- Sets the length of a push link by hand, between 46.5 and 55.3 mm from pin to pin, and carries its thrust: 3.9 kN when jammed.
- Upper nut: M6 x 0.75 right-handed, 9.5 to 15.5 mm from the upper pin. Lower nut: the same thread left-handed, 9 to 15 mm from the lower pin. Neither nut can turn.
- The screw must stop positively at both ends of the range, and stay clear of the upper pin, 5 mm across, and of a boss of 3.9 mm radius round the lower pin.
- The upper link has a counterbore, 10.5 mm across and 3 mm deep, over its nut. A friction spring sits there, 8.4 mm inside and 5.1 mm long at the shortest setting.
- Fingers reach it from the side, between walls 19 mm apart.
- Damp, gritty sites. 30,000 a year.

With opposite threads one turn changes the link by 1.5 mm, so the range takes 5.9 turns and the fine pitch does not run back under thrust. The piece is round throughout: turned from free-cutting steel, knurled, threaded and nickelled.

It is 38.8 mm long. The upper thread is 10.9 mm and the lower 12.8 mm; the lower nut stays full at every setting, and the lower tip stops about 0.7 mm short of the boss. The upper tip stops 0.6 mm short of the upper pin.

The wheel is 14.5 mm across and 7 mm wide, with 44 grooves for a wet thumb. Beside it an 8 mm hub guides the friction spring and meets the upper nut at the shortest setting. At the other limit an E-clip, in a 4 mm groove near the upper tip, meets the nut's inner face. No thrust passes through that groove.

The thread reliefs are the weakest loaded section: 4.8 mm across, 18.1 mm², so 215 MPa when jammed.

CAD program (CadQuery, mm):

```python
"""Adjusting screw, along z from its upper tip toward the lower pin.

At the shortest setting the upper tip is 3.1 mm from the upper pin's axis.
"""

import cadquery as cq

THREAD = 6
RELIEF_D = 4.8
RELIEF_W = 1.5
SCREW_L = 38.8
WHEEL_START = 17.5
WHEEL_END = 24.5
WHEEL_D = 14.5
HUB_START, HUB_D = 12.4, 8  # guides the spring, and meets the upper link at the shortest setting
KNURLS, KNURL_DEPTH, CHAMFER = 44, 0.2, 0.5
STOP_CLIP, STOP_AT, STOP_GROOVE = (4, 9, 0.7), 1.2, 0.8  # an E-clip on the upper tip ends the longest setting

screw = cq.Workplane("XY")
for d, start, end in ((THREAD, 0, HUB_START - RELIEF_W), (RELIEF_D, HUB_START - RELIEF_W, WHEEL_END + RELIEF_W), (HUB_D, HUB_START, WHEEL_START),
                      (WHEEL_D, WHEEL_START, WHEEL_END), (THREAD, WHEEL_END + RELIEF_W, SCREW_L)):
    screw = screw.union(cq.Workplane("XY", origin=(0, 0, start)).circle(d / 2).extrude(end - start))

screw = screw.faces("<Z or >Z").edges().chamfer(CHAMFER)
screw = screw.edges("%CIRCLE").edges(cq.selectors.RadiusNthSelector(-1)).chamfer(CHAMFER)

groove = (
    cq.Workplane("XY", origin=(0, 0, STOP_AT))
    .circle(THREAD)
    .circle(STOP_CLIP[0] / 2)
    .extrude(STOP_GROOVE)
)
knurls = (
    cq.Workplane("XY", origin=(0, 0, WHEEL_START))
    .polarArray(WHEEL_D / 2, 0, 360, KNURLS)
    .polygon(4, 2 * KNURL_DEPTH)
    .extrude(WHEEL_END - WHEEL_START)
)

result = screw.cut(groove).cut(knurls)
```
